A round floor robot (1.6 kg, 0.23 m/s) needs a front guard that yields 4 mm rearward and reports the touch. Datum: floor under the body's middle; y forward, z up; mm.

- Body wall: radius 131 at z 20, leaning in 2.1°. Behind y 3 it steps out to radius 141, and the guard continues that surface.
- Body top: z 75 at radius 115, falling to 73 at 141. A ring of radius 115 rises to 76.5.
- Guide tracks in the body's rim, z 17.8 to 20, covered at 20.2: two 10.4 wide at x ±25, outward from y 120; two at the sides, y 9 to 23, outward from x 124. The side tracks' ends are the stops. The rim's inner face has radius 128.8, with free room behind it to x 122 at the sides and, behind the tracks at x ±25, to y 115.
- Two sensing levers touch the guard's inside at x ±45, z 33 to 39, radius 138.5. The guard is lowered over them.
- Its ends must not spread by more than 3 mm.
- Impact: 0.04 J.
- 100,000 a year.

The guard must slide freely, stay on and survive knocks, so it is one ABS moulding with 2 mm walls. The outside starts at radius 141 and leans in 1° for the mould.

A band about 16 mm wide reaches over the body's top with 0.7 mm of air. It ends at radius 123.5, so 4.5 mm remain to the ring after a full stroke. The guard's ends lie at about y 8, which leaves some 0.5 mm to the body's step when it is pushed home.

Four tongues, 10 mm wide and 2.1 thick, run in the tracks. The two side ones take the stops. They also carry toes that reach 3 mm down behind the rim, so the ends can't be pulled outward by more than about 2 mm.

The lower inside edge opens by 0.9 mm over 3 mm of height, which leads the levers in during assembly. The tongues lie under the top band, where a straight-opening mould would trap them, so a slide drawn out at the rear frees them.

CAD program (build123d, mm):

```python
"""Bumper."""

from math import atan2, cos, radians, tan
from build123d import *

WALL = 2
DRAFT = 1
CUT, KEEP = Mode.SUBTRACT, Mode.INTERSECT
SIDES = (1, -1)  # right, left
BODY_R = 141
NOSE_R = 131
SEAM = 20
RIM_IN = 75
RIM_OUT = 73
TOP = 76.5
RING_OUT = 115
BUMPER_LIP = 123.5
BUMPER_END = 8.5
BUMPER_FOOT = 13
GUIDE_Z, NOSE_GUIDE_X, SIDE_GUIDE_Y, GUIDE_W, TOE_X = 17.9, 25, 18, 10, (123.8, 125.5)


def lean(height, angle=DRAFT):
    return height * tan(radians(angle))


def both(x, y):
    return [(x, y), (-x, y)]


def outline(corners, grow=0, least=0.6):
    """A sketch from corners (x, y) or (x, y, radius), counter-clockwise, grown outward."""
    given, points, radii = [Vector(c[:2]) for c in corners], [], []
    for k, corner in enumerate(corners):
        a, b = (given[k] - given[k - 1]).normalized(), (given[(k + 1) % len(given)] - given[k]).normalized()
        turn = atan2(a.cross(b).Z, a.dot(b))
        points.append(given[k] + Vector(a.Y + b.Y, -a.X - b.X).normalized() * (grow / cos(turn / 2)))
        radius = corner[2] if len(corner) > 2 else 0
        radii.append(max(radius + (grow if turn > 0 else -grow), least) if radius and grow else radius)
    with BuildSketch() as s:
        Polygon(*points, align=None)
        for point, radius in zip(points, radii):
            if radius:
                fillet(s.vertices().sort_by_distance(point)[0], radius)
    return s.sketch


def rect(x0, x1, y0, y1, r=0):
    (x0, x1), (y0, y1) = sorted((x0, x1)), sorted((y0, y1))
    return outline([(x0, y0, r), (x1, y0, r), (x1, y1, r), (x0, y1, r)])


def discs(d, *at, bore=0):
    with BuildSketch() as s:
        with Locations(*(at or [(0, 0)])):
            Circle(d / 2)
            if bore:
                Circle(bore / 2, mode=CUT)
    return s.sketch


def eased(sketch, radius, near):
    """Rounds the sketch's corners that lie nearest to the given points."""
    with BuildSketch() as s:
        add(sketch)
        fillet([s.vertices().sort_by_distance((*p, 0))[0] for p in near], radius)
    return s.sketch


def prisms(sketches, z0, z1, draft=DRAFT):
    """Extrusions from z0 to z1 whose sides lean in by the draft."""
    out = []
    for sketch in sketches if isinstance(sketches, list) else [sketches]:
        for face in sketch.faces():
            solid = Solid.extrude(Pos(0, 0, z0) * face, (0, 0, z1 - z0))
            walls = [f for f in solid.faces() if abs(f.normal_at().Z) < 0.01]
            out.append(solid.draft(walls, Plane((0, 0, z0), z_dir=(0, 0, z1 - z0)), draft) if draft else solid)
    return out


def pad(sketches, z0, z1, draft=DRAFT, mode=Mode.ADD):
    add(prisms(sketches, z0, z1, draft), mode=mode)


def spun(profile, arc=360, at=0):
    """A profile of (r, z) corners revolved about z, through an arc that is centred on an angle."""
    face = (outline(profile) if isinstance(profile, list) else profile).face()
    return Rot(0, 0, at - arc / 2 if arc < 360 else at) * Solid.revolve(Plane.XZ * face, arc, Axis.Z)


def rim_z(r):
    """Height of the shell's sloping top outside the ring."""
    return RIM_IN + (RIM_OUT - RIM_IN) * (r - RING_OUT) / (BODY_R - RING_OUT)


def bumper_guides():
    """Tongues that run in the chassis' rim."""
    nose = [rect(s * NOSE_GUIDE_X - GUIDE_W / 2, s * NOSE_GUIDE_X + GUIDE_W / 2, NOSE_R - 9, BODY_R) for s in SIDES]
    side = [rect(s * TOE_X[0], s * BODY_R, SIDE_GUIDE_Y - GUIDE_W / 2, SIDE_GUIDE_Y + GUIDE_W / 2) for s in SIDES]
    return [guide & discs(2 * BODY_R - WALL) for guide in nose + side]


def bumper_form(inset):
    r, above = BODY_R - inset, 0.7 + WALL - inset
    top = r - lean(RIM_OUT + above - BUMPER_FOOT)
    foot = [(r + 0.9, BUMPER_FOOT), (r - lean(3), BUMPER_FOOT + 3)] if inset else [(r, BUMPER_FOOT)]  # a lead-in for the sensing levers
    return spun([(0, BUMPER_FOOT), *foot, (top, rim_z(top) + above, 4.5 - inset), (RING_OUT, RIM_IN + above), (0, RIM_IN + above)])


def bumper_plan():
    plan = discs(2 * BODY_R + 10, bore=2 * BUMPER_LIP - 2 * lean(62)) & rect(-160, 160, BUMPER_END - lean(62), 160)
    return eased(plan, 6, both(BUMPER_LIP, BUMPER_END))


heel = SIDE_GUIDE_Y - GUIDE_W / 2
with BuildPart() as p:
    add(bumper_form(0))
    add(bumper_form(WALL), mode=CUT)
    pad(bumper_plan(), BUMPER_FOOT, TOP + 2, DRAFT, KEEP)
    pad(bumper_guides(), GUIDE_Z, SEAM, 0)
    # toes that hook behind the chassis' rim, so that the ends can't be spread
    pad([rect(s * TOE_X[0], s * TOE_X[1], heel, heel + 4.5) for s in SIDES], GUIDE_Z, GUIDE_Z - 3, 5)

result = p.part
```
